- Closes the lower end of a small tripod's centre column and stops the slider that runs on it. The stopped slider sets how far the legs open.
- Datum: the column's lower end face. The column is a 14 mm tube with an M12 x 1 thread inside, 16 mm deep.
- The slider lands at the datum with a flat ring, 14.15 mm inside and 17 mm outside.
- It presses down with up to 85 N when all three legs are loaded.
- With the legs folded, three braces hang round the column's end, their inner edges 12.8 mm from the axis. They can close a little further and then rest on this part, so they must meet a smooth edge.
- Dry rooms, in plain sight.
- 500 a year.

The part has to catch a ring 17 mm across and stay inside braces that hang 12.8 mm from the axis. A 20 mm flange does both: it supports the whole ring and leaves 2.8 mm to each brace. I turn it in one piece with its threaded stud from C360 bar, then polish and lacquer it.

The flange is 2 mm thick. The slider's 85 N acts about 2.5 mm outside the stud's 10.6 mm root, so the bending stress there is 85 x 2.5 / (π x 10.6) x 6 / 2², about 10 MPa, which is low for brass.

The M12 x 1 stud is 8 mm long. A 2 mm relief behind the flange lets the thread run out and the flange seat flat on the column, and leaves 6 mm of thread. Both flange edges are eased by 0.3 mm, so the braces meet no sharp corner.

The part in CadQuery (millimetres):

```python
"""End stop."""

import cadquery as cq

PITCH = 1
RELIEF = 2
EASE = 0.3
COLUMN_THREAD = 12
STOP_D, STOP_L, STOP_STUD = 20, 2, 8  # with the legs drawn right out, the folded braces land on this flange

# A male thread with a chamfered start and a relief at its shoulder.
stud = (
    cq.Workplane("XY")
    .circle((COLUMN_THREAD - 1.4 * PITCH) / 2)
    .extrude(RELIEF)
    .faces(">Z")
    .workplane()
    .circle(COLUMN_THREAD / 2)
    .extrude(STOP_STUD - RELIEF)
    .faces(">Z")
    .edges()
    .chamfer(0.7 * PITCH)
)

stop = (
    cq.Workplane("XY")
    .circle(STOP_D / 2)
    .extrude(-STOP_L)
    .edges("%CIRCLE")
    .chamfer(EASE)
    .union(stud)
)

result = stop
```
